When the manipulator folds back, its steel fingertips must come to rest on something before they hit the skid's front wall. That something is this part.

Zero is a 6.6 mm screw hole in the wall's front face; the wall is 20 mm thick. The wall goes on 11 mm below the hole and 11 mm above it. Higher up there is an opening, whose right-hand edge is 15 mm from the hole's centreline and whose lower corner there has a radius of 8 mm. The skid's top plate begins 113 mm above the hole.

The fingertips arrive from ahead, 55 to 95 mm above the hole, and should stop at least 20 mm in front of the wall. Hand and forearm weigh about 3 kg, and a 3 g knock makes that 90 N. Their black coating should survive it. Sea water; 12 pieces a year.

Acetal is softer than the coated steel that lands on it and does not mind the sea. A round post takes a fingertip from any angle, so I turn it from rod, 28 mm thick and 116 long, and chamfer the top.

Its foot has a milled flat, 12 mm off the axis, that seats on the wall and stops it turning about its own axis. The front then stands 26 mm ahead of the wall. The flat is only 24 mm high: above that, the full round reaches 2 mm into the opening and clears its side by 5 mm.

Two M5 x 35 screws from behind, on washers, go 14 mm into 17 mm deep threads, 5.5 mm above and 5.5 mm below zero. With 90 N at 95 mm up, the post levers over the opening's edge. The lower screw, 16.5 mm below that edge, could hold it alone: 90 × 84 / 16.5 = 460 N, and under 4 MPa in the rod. It is a rest, not a stop for the rams' full force.

Sideways, a single M6 would not hold. The HDPE wall creeps under the washer, so I count on no more than 800 N of grip, and 800 N × 0.2 × 7 mm is about 1 N m; a knock 30° off brings 45 N × 95 mm = 4.3 N m and would swing the post round its screw. Two screws 11 mm apart need no grip for this, as their shanks take it: 4.3 N m / 11 mm = 390 N, and with half of the 45 N about 410 N on the upper one, or 4 MPa on average in the 20 mm wall. The play in 5.5 mm holes lets the post lean about 4 mm at 95 mm up before the shanks bear, still clear of the opening's side.

I ask the wall's designer for these two 5.5 mm holes, 5.5 mm above and 5.5 mm below zero, in place of the 6.6 mm one. Their 10 mm washers just fit between the wall's lower edge and the opening, with 0.5 mm to spare at each.

The part in CadQuery (millimetres):

```python
"""Stow post. The origin is on its axis at the lower end, 11 mm below the middle of the wall's two screw holes and 12 mm ahead of the wall's face; z is up and y points aft, to the wall."""

import cadquery as cq

PITCH = {5: 0.8}
WALL_Z = 48
STOW_D = 28
STOW_H = 116
STOW_FLAT = 12
STOW_SCREW_Z = (53.5, 64.5)  # two screws, so that a sideways knock cannot swing the post


def tapped(points, face, d, depth):
    """Blind threads, with the tap drill two pitches deeper."""
    threads = face.pushPoints(points).circle(d / 2).extrude(depth)
    drills = face.pushPoints(points).circle((d - PITCH[d]) / 2).extrude(depth + 2 * PITCH[d])
    return threads.union(drills)


r = STOW_D / 2
post = cq.Workplane("XY").circle(r).extrude(STOW_H).faces(">Z").chamfer(2)
flat = cq.Workplane("XY", origin=(0, STOW_FLAT, 0)).box(STOW_D, r, 24, centered=(True, False, False))
screws = tapped(
    [(0, z - WALL_Z) for z in STOW_SCREW_Z],
    cq.Workplane("XZ", origin=(0, STOW_FLAT, 0)),
    5,
    17,
)

result = post.cut(flat).cut(screws)
```
